- Function: press three trial lenses, each by itself, into the grooves of a turning holder, so that one can be changed while the others stay.
- Lenses: Ø38, rims 2 to 2.8 mm thick, up to 10 g, in planes 3.8 mm apart. They enter edgewise from above and from the temple side.
- The grooves support each lens at the nose side and 40° below the temple side.
- Mounting face: on the nose side, 21.8 mm from the lens axis, 5.7 mm wide, centred on the middle lens.
- Fixing: two 1.2 mm screws, heads Ø1.9, 3.8 mm apart along the lens axis.
- Wanted force on a seated lens: 0.3 to 4 N. The rim must not slip forward out of its plane.
- Keep a 28 mm circle about the axis clear.
- Two per frame, one for each eye: 60,000 a year, preferably one part for both.

Three independent springs on one small face suggest a single leaf, slit into fingers. It is stamped from 0.3 mm stainless 301 strip in a progressive die, then tumbled. It is symmetrical about the middle finger, so it serves both eyes.

From the screws the leaf rises and bows over the lenses through 75° at 12 mm radius. The slits start 5 mm from the screw line and leave fingers 3.4 mm wide. A free tip lies 17 mm from the lens axis, so a 19 mm lens radius bends it 2 mm. I estimate 0.5 to 0.8 N, to be tested; at 0.8 N the root sees about 310 MPa, and more while a lens goes in.

The push comes from above, 15° toward the nose, and so lands between the two supports.

A channel in each tip keeps the rim in its plane. Hard strip can't be drawn, so the channel is two wings bent from a 1.1 mm web, with relief cuts at their ends. A flared end leads the lens in.

The model, in FreeCAD:

```python
"""Lens clip. The origin is on the mounting face, midway between the screws: x runs parallel to the lens axis, y up, and z away from that axis, which lies at z = -21.8."""

from math import cos, degrees, radians, sin
import FreeCAD as App
import Part
from FreeCAD import Vector

SLOTS = 3
SLOT_PITCH = 3.8
CLIP_T, FINGER_W, CLIP_HEEL, CLIP_ROOT, SLIT_START, CLIP_HOLE_D = 0.3, 3.4, 3, 2.5, 5, 1.3
CLIP_R, CLIP_ANGLE, TIP_L = 12, 75, 10.3  # a seated lens bends its finger 2 mm
FLARE_R, FLARE_ANGLE, FLARE_L, FLARE_W = 3.2, 30, 0.5, 2.2
TROUGH_START, TROUGH_END, TROUGH_LEAD = 4.3, 9.7, 1.2  # along the tip
WEB_W, WING_R, WING_ANGLE, WING_RELIEF = 1.1, 1.2, 36, 0.5  # spring strip can't be drawn, so two bent wings form the trough
CLIP_W = (SLOTS - 1) * SLOT_PITCH + FINGER_W

X, Y, Z = Vector(1, 0, 0), Vector(0, 1, 0), Vector(0, 0, 1)


def clip_holes():
    return [(x * SLOT_PITCH / 2, 0) for x in (-1, 1)]


def chord(radius, heading, turn):
    """From the start to the end of an arc that sets off at a heading and turns, in degrees."""
    length = 2 * radius * sin(radians(abs(turn) / 2))
    angle = radians(heading + turn / 2)
    return length * cos(angle), length * sin(angle)


def strip_section(start, along, up, runs):
    """Face of a bent strip whose middle sets off from start. Each run is a length and 0, or the radius and turn of a bend."""
    sides, ends = [], []
    for offset in (CLIP_T / 2, -CLIP_T / 2):
        edges, point, heading = [], start + up * offset, 0
        for size, turn in runs:
            if turn:
                radius = size - offset if turn > 0 else size + offset
                a, b = chord(radius, heading, turn / 2)
                through = point + along * a + up * b
                a, b = chord(radius, heading, turn)
                end = point + along * a + up * b
                edges.append(Part.Arc(point, through, end).toShape())
            else:
                angle = radians(heading)
                end = point + along * (size * cos(angle)) + up * (size * sin(angle))
                edges.append(Part.LineSegment(point, end).toShape())
            point = end
            heading += turn
        sides.append(edges)
        ends.append(point)
    top, bottom = sides
    far_end = Part.LineSegment(ends[0], ends[1]).toShape()
    near_end = Part.LineSegment(start - up * (CLIP_T / 2), start + up * (CLIP_T / 2)).toShape()
    return Part.Face(Part.Wire(top + [far_end] + bottom[::-1] + [near_end]))


def finger_trough():
    """About the middle of the strip, y along the tip. The wings taper at the far end, and so lead the rim of a lens in."""
    radius = WING_R + CLIP_T / 2
    flat = (FINGER_W - WEB_W) / 2 - radius * radians(WING_ANGLE)
    runs = [(WEB_W / 2, 0), (radius, -WING_ANGLE), (flat, 0)]
    wing = strip_section(Vector(0, TROUGH_START, 0), X, Z, runs).extrude(Y * (TROUGH_END - TROUGH_START))
    wings = wing.fuse(wing.mirror(Vector(0, 0, 0), X)).removeSplitter()
    half = [(SLOT_PITCH / 2, 0), (SLOT_PITCH / 2, TROUGH_END - TROUGH_LEAD * (SLOT_PITCH - WEB_W) / (FINGER_W - WEB_W)), (WEB_W / 2, TROUGH_END)]
    outline = [Vector(x, y, -radius) for x, y in half + [(-x, y) for x, y in half[::-1]]]
    taper = Part.Face(Part.makePolygon(outline + outline[:1])).extrude(Z * (2 * radius))
    return wings.common(taper)


mid, wings = CLIP_T / 2, finger_trough()
bow = chord(CLIP_R + mid, 0, -CLIP_ANGLE)
path = [
    (CLIP_HEEL + CLIP_ROOT, 0),
    (CLIP_R + mid, -CLIP_ANGLE),
    (TIP_L, 0),
    (FLARE_R + mid, FLARE_ANGLE),
    (FLARE_L, 0),
]
tips = App.Placement(Vector(0, CLIP_ROOT + bow[0], mid + bow[1]), App.Rotation(X, -CLIP_ANGLE))
clip = strip_section(Vector(-CLIP_W / 2, -CLIP_HEEL, mid), Y, Z, path).extrude(X * CLIP_W)

slit_r = (SLOT_PITCH - FINGER_W) / 2
slit_turn = App.Rotation(X, -degrees((SLIT_START - CLIP_ROOT) / (CLIP_R + mid)))
slit_end = Part.Arc(Vector(-slit_r, slit_r, -2 * CLIP_R), Vector(0, 0, -2 * CLIP_R), Vector(slit_r, slit_r, -2 * CLIP_R))
slit_sides = Part.makePolygon([
    Vector(slit_r, slit_r, -2 * CLIP_R),
    Vector(slit_r, 2 * CLIP_R, -2 * CLIP_R),
    Vector(-slit_r, 2 * CLIP_R, -2 * CLIP_R),
    Vector(-slit_r, slit_r, -2 * CLIP_R),
])
slit = Part.Face(Part.Wire([slit_end.toShape()] + slit_sides.Edges)).extrude(Z * (4 * CLIP_R))
for i in range(SLOTS - 1):
    x = (i - (SLOTS - 2) / 2) * SLOT_PITCH
    clip = clip.cut(slit.transformed(App.Placement(Vector(x, CLIP_ROOT, -CLIP_R), slit_turn).toMatrix()))

# each tip narrows to the web that carries its wings, and ends in the flare
window_w, window_l = SLOT_PITCH - WEB_W, TROUGH_END - TROUGH_START + 2 * WING_RELIEF
gap_w = SLOT_PITCH - FLARE_W
for i in range(SLOTS + 1):
    x = (i - SLOTS / 2) * SLOT_PITCH
    window = Part.makeBox(window_w, window_l, 2 * FLARE_R, Vector(x - window_w / 2, TROUGH_START - WING_RELIEF, -FLARE_R))
    upright = [e for e in window.Edges if abs(e.Vertexes[0].Z - e.Vertexes[1].Z) > FLARE_R]
    window = window.makeFillet(WING_RELIEF / 2, upright)
    flare_gap = Part.makeBox(gap_w, TIP_L, 2 * FLARE_R, Vector(x - gap_w / 2, TROUGH_END, -FLARE_R))
    clip = clip.cut(window.fuse(flare_gap).transformed(tips.toMatrix()))

for i in range(SLOTS):
    x = (i - (SLOTS - 1) / 2) * SLOT_PITCH
    clip = clip.fuse(wings.transformed((tips * App.Placement(Vector(x, 0, 0), App.Rotation())).toMatrix()))

for x, y in clip_holes():
    clip = clip.cut(Part.makeCylinder(CLIP_HOLE_D / 2, CLIP_T, Vector(x, y, 0)))

result = clip.removeSplitter()
Part.show(result)
```
